At the top of a forklift's mast, a small box carries the navigation scanner. Its wall is already bent; its top and bottom are still open.

- The wall is a U in plan, 440 mm wide and 175 mm deep outside, with 50 mm outside radii at its two free corners. Its open side is welded to the mast.
- The scanner stands on the top, on the middle line, 115 mm from the mast. It weighs 0.8 kg and is held by two M5 screws, 62 mm to each side, through a 4 mm flange.
- Its 7 mm cable goes down through the box and out of the bottom, where a grommet for a 25 mm hole in 5 mm plate protects it.
- Nobody can hold a nut inside the box once it is welded.
- 120 closures a year, tops and bottoms together.

Top and bottom have the same outline, and both need a cable hole on the same axis, so one plate can do both jobs. That halves the number of different pieces, at the cost of two unused threads in the bottom.

The plate follows the wall's outside, 440 x 175 mm with 50 mm corners, and lies on the wall's edge, which leaves a simple seam all round.

Its thickness comes from the grommet and the screws. At 5 mm the grommet fits, and an M5 thread has six turns, ample for a 0.8 kg scanner. The screws go straight into the plate, so no nuts are needed inside.

S235 sheet is laser-cut with the 25 mm hole and the two screw holes, then tapped. There is nothing to bend.

CAD program (CadQuery, mm):

```python
"""Nose plate. y runs from the free edge to the mast, which is at y = 175; z = 0 is the underside."""

import cadquery as cq

CORNER_R = 50
CAP_REAR = 175
NOSE_X = 220
NOSE_Y = 0
NOSE_T = 5
LIDAR_Y = 60
LIDAR_EAR = 62
SIDES = (-1, 1)

result = (
    cq.Workplane("XY")
    .box(2 * NOSE_X, CAP_REAR - NOSE_Y, NOSE_T, centered=(True, False, False))
    .translate((0, NOSE_Y, 0))
    .edges("|Z and <Y")
    .fillet(CORNER_R)
    .cut(cq.Workplane("XY").center(0, LIDAR_Y).circle(25 / 2).extrude(NOSE_T))
    .cut(
        cq.Workplane("XY")
        .pushPoints([(s * LIDAR_EAR, LIDAR_Y) for s in SIDES])
        .circle(5 / 2)
        .extrude(NOSE_T)
    )
)
```
